Design the fork that holds an inspection camera and tilts it, 300 a year. It rolls endlessly on a shaft whose flange is 43.9 mm across, 4 mm thick, with four M3 screws on a 36 mm circle.

Datum: roll axis and the fork's rear face. The tilt axis crosses 108 mm ahead. The camera is 70 mm wide, weighs about 1 kg and sweeps a 66 mm radius. Its two 12 mm trunnions bring their own 6801 bearings; each needs a 12 x 18 x 3 seal. One trunnion carries a 27 mm belt pulley, the other the wires and a stop finger reaching 14.5 mm from its axis.

The tilt motor, 20 mm in diameter and 34 long, drives the belt at 86.7 mm centre distance. Its plate takes two M2.5 screws 27 mm apart. On the wires' side a 4 mm Hall switch finds the home position by a magnet in the level camera's flank, 20 mm behind the tilt axis and 10 mm below it. Tilt torque is up to 1 N m; travel is 110 degrees each way. Neighbouring lamps leave a free radius of 62 mm. Sewage outside, 0.5 bar inside.

Belt, wires and motor must all stay dry, so they go inside the fork's own walls. I mill it from a 6061 block on four sides and anodise it.

The base is 36 mm thick and ends 72 mm from the tilt axis, 6 mm clear of the camera's sweep. The motor lies across it in a 21.5 mm bore. The cheeks stand 72 mm apart, 1 mm from the camera on each side, and are 15 mm thick. Pockets 7 mm deep take the belt in one and the wires in the other. The belt's pulley ends 54.2 mm from the roll axis, 3.2 mm outside its pocket, so its cover must be hollowed 3.5 mm. Each has a cord groove and eight M2.5 threads for a cover. The cheeks' corners reach 57 mm from the roll axis, which leaves room for domed covers.

The bearing seats are 21.02 mm, so the bearings slide in with their trunnions. The seals sit further in. Two reamed 3 mm pin holes at 13.5 mm radius make the stops; 1 N m puts 74 N on a pin.

The part in FreeCAD (millimetres):

```python
"""Fork. The roll axis is the y axis, with -y forward and z up; the rear face lies at y = -42, the tilt axis at y = -150."""

import math
import FreeCAD as App
import Part
from FreeCAD import Vector

X = Vector(1, 0, 0)
Y = Vector(0, 1, 0)
Z = Vector(0, 0, 1)
SIDES = (1, -1)
PITCH = {2: 0.4, 2.5: 0.45, 3: 0.5, 4: 0.7, 5: 0.8, 6: 1, 8: 1.25, 12: 1.5}
GROOVES = {2: (2.7, 1.5), 1.5: (2.1, 1.1)}  # O-ring cord: width and depth of its groove
LEAD_IN = 0.5


def ring_of(radius, count, first=0):
    """Points evenly spaced on a circle."""
    return [(radius * math.cos(a), radius * math.sin(a)) for a in (math.radians(first + 360 * k / count) for k in range(count))]


def swung(length, angle):
    """Where a point of a bar lies from its pivot when the bar points forward and stands at that angle."""
    a = math.radians(angle)
    return Vector(0, -length * math.cos(a), length * math.sin(a))


STEPPER_D = 20
ROLL_FLANGE_SCREWS = ring_of(18, 4, 45)
STEPPER_PLATE_SCREWS = 13.5
FORK_REAR, FORK_BASE, FORK_R, CHEEK_IN, CHEEK_OUT, CHEEK_R, TILT_Y, TILT_MOST = -42, -78, 50, 36, 51, 26, -150, 110
CHEEK_FLOOR = 44
CHEEK_ROOM = 16.5
TILT_MOTOR_Y = -63.3
TILT_HOME = (20, -10)
TILT_HOME_DEPTH = 6.5
TILT_BEARING_X = 40
TILT_SEAT = 21.02  # H7: a 6801 bearing slides in on its trunnion, whose collar holds it against the seat's floor
STOP_R = 13.5
STOP_D = 3
FINGER_D = 2.5
STOP_ANGLE = TILT_MOST + math.degrees(math.asin((STOP_D + FINGER_D) / 2 / STOP_R))
TILT_STOPS = [(swung(STOP_R, s * STOP_ANGLE).y, swung(STOP_R, s * STOP_ANGLE).z) for s in SIDES]
CHEEK_SCREWS = [(y, s * 22.3) for s in SIDES for y in (-50, -95, -140)] + [(TILT_Y - 22.3, 0), (-45.4, 0)]


def side(x, points):
    """Points (y, z) on the plane at x."""
    return [Vector(x, y, z) for y, z in points]


def front(y, points):
    """Points (x, z) on the plane at y."""
    return [Vector(x, y, z) for x, z in points]


def sink(points, up, *steps):
    """Cutters for a round hole at each point, entered against up; steps are (diameter, depth)."""
    corners = [(0, -steps[0][1])] + [(d / 2, -depth) for d, depth in steps]
    if steps[-1][0]:
        corners.append((0, -steps[-1][1]))
    corners.append(corners[0])
    section = Part.Face(Part.makePolygon([Vector(r, 0, z) for r, z in corners]))
    cutter = section.revolve(Vector(0, 0, 0), Z, 360)
    turn = App.Rotation(Z, up)
    return [cutter.transformed(App.Placement(p, turn).toMatrix()) for p in points]


def bore(points, up, d, depth, lead=0):
    steps = [(d + 2 * lead, 0), (d, lead)] if lead else [(d, 0)]
    return sink(points, up, *steps, (d, depth))


def tap(points, up, d, depth):
    """A blind thread of that depth, with its drilled run-out."""
    core, bottom = d - PITCH[d], depth + 1.6 * PITCH[d]
    return sink(points, up, (d, 0), (d, depth), (core, depth), (core, bottom), (0, bottom + 0.18 * core))


def pin_seat(points, up, d, depth):
    """A blind reamed hole in which a dowel of that diameter is tight."""
    seat = d - 0.02
    return sink(points, up, (seat + 0.6, 0), (seat, 0.3), (seat, depth), (0, depth + 0.18 * seat))


MID = [(0, 0)]


def cheek_room(x, depth, grow=0):
    """The room in a cheek, from the plane at x over a signed depth along x."""
    r, rear, corner = CHEEK_ROOM + grow, FORK_REAR - 9 + grow, 4.5 + grow
    k = corner * (1 - math.sqrt(0.5))
    a, b, b_mid, c, d, d_mid, e, f, nose = side(x, [
        (TILT_Y, -r),
        (rear - corner, -r), (rear - k, -r + k), (rear, -r + corner),
        (rear, r - corner), (rear - k, r - k), (rear - corner, r),
        (TILT_Y, r), (TILT_Y - r, 0),
    ])
    wire = Part.Wire([
        Part.LineSegment(a, b).toShape(),
        Part.Arc(b, b_mid, c).toShape(),
        Part.LineSegment(c, d).toShape(),
        Part.Arc(d, d_mid, e).toShape(),
        Part.LineSegment(e, f).toShape(),
        Part.Arc(f, nose, a).toShape(),
    ])
    return Part.Face(wire).extrude(Vector(depth, 0, 0))


length = FORK_REAR - FORK_BASE
fork = Part.makeCylinder(FORK_R, length, Vector(0, FORK_REAR, 0), -Y)
fork = fork.fuse(Part.makeBox(2 * CHEEK_OUT, length, 2 * CHEEK_R, Vector(-CHEEK_OUT, FORK_BASE, -CHEEK_R))).removeSplitter()
corners = [e for e in fork.Edges if abs(e.Length - length) < 0.001 and e.BoundBox.XLength < 0.01 and 1 < abs(e.CenterOfMass.x) < FORK_R]
fork = fork.makeFillet(4.5, corners)
for s in SIDES:
    a, b, c = side(-FORK_R, [(FORK_BASE, s * (FORK_R - 16)), (FORK_BASE + 17, s * (FORK_R + 1)), (FORK_BASE, s * (FORK_R + 1))])
    fork = fork.cut(Part.Face(Part.makePolygon([a, b, c, a])).extrude(X * (2 * FORK_R)))

cheeks = Part.makeBox(2 * CHEEK_OUT, FORK_REAR - TILT_Y, 2 * CHEEK_R, Vector(-CHEEK_OUT, TILT_Y, -CHEEK_R))
cheeks = cheeks.fuse(Part.makeCylinder(CHEEK_R, 2 * CHEEK_OUT, Vector(-CHEEK_OUT, TILT_Y, 0), X))
fork = fork.fuse(cheeks).removeSplitter()
fork = fork.cut(Part.makeBox(2 * CHEEK_IN, FORK_BASE - 2 * TILT_Y, 2 * FORK_R, Vector(-CHEEK_IN, 2 * TILT_Y, -FORK_R)))

cuts = []
width, depth = GROOVES[1.5]
tilt = [(TILT_Y, 0)]
for s in SIDES:  # pockets for the belt and the wires, with seats for 6801 bearings and 12 x 18 x 3 seals
    flank, floor, out = s * CHEEK_OUT, s * CHEEK_FLOOR, X * s
    cuts.append(cheek_room(flank, floor - flank))
    cuts.append(cheek_room(flank, -s * depth, 2 + width / 2).cut(cheek_room(flank, -s * depth, 2 - width / 2)))
    cuts += tap(side(flank, CHEEK_SCREWS), out, 2.5, 7)
    cuts += bore(side(floor, tilt), out, TILT_SEAT, CHEEK_FLOOR - TILT_BEARING_X, LEAD_IN)
    cuts += bore(side(s * TILT_BEARING_X, tilt), out, 18, 3.2, 0.3)
    cuts += bore(side(floor, tilt), out, 13, CHEEK_FLOOR - CHEEK_IN)
cuts += pin_seat(side(-CHEEK_FLOOR, [(TILT_Y + y, z) for y, z in TILT_STOPS]), -X, STOP_D, 5)
cuts += bore(side(-CHEEK_FLOOR, [(TILT_Y + TILT_HOME[0], TILT_HOME[1])]), -X, 4.2, TILT_HOME_DEPTH)  # home sensor
cuts += bore(side(CHEEK_FLOOR, [(TILT_MOTOR_Y, 0)]), X, STEPPER_D + 1.5, 2 * CHEEK_FLOOR)
cuts += tap(side(CHEEK_FLOOR, [(TILT_MOTOR_Y, s * STEPPER_PLATE_SCREWS) for s in SIDES]), X, 2.5, 7.5)
cuts += bore(front(FORK_REAR, MID), Y, 44, 4, LEAD_IN)
cuts += bore(front(FORK_REAR, MID), Y, 10, FORK_REAR - TILT_MOTOR_Y)
seat = Vector(0, FORK_REAR - 4, 0)
cuts.append(Part.makeCylinder(10.75 + width / 2, depth, seat, -Y).cut(Part.makeCylinder(10.75 - width / 2, depth, seat, -Y)))
cuts += tap(front(FORK_REAR - 4, ROLL_FLANGE_SCREWS), Y, 3, 7)

for cutter in cuts:
    fork = fork.cut(cutter)

result = fork.removeSplitter()
Part.show(result)
```
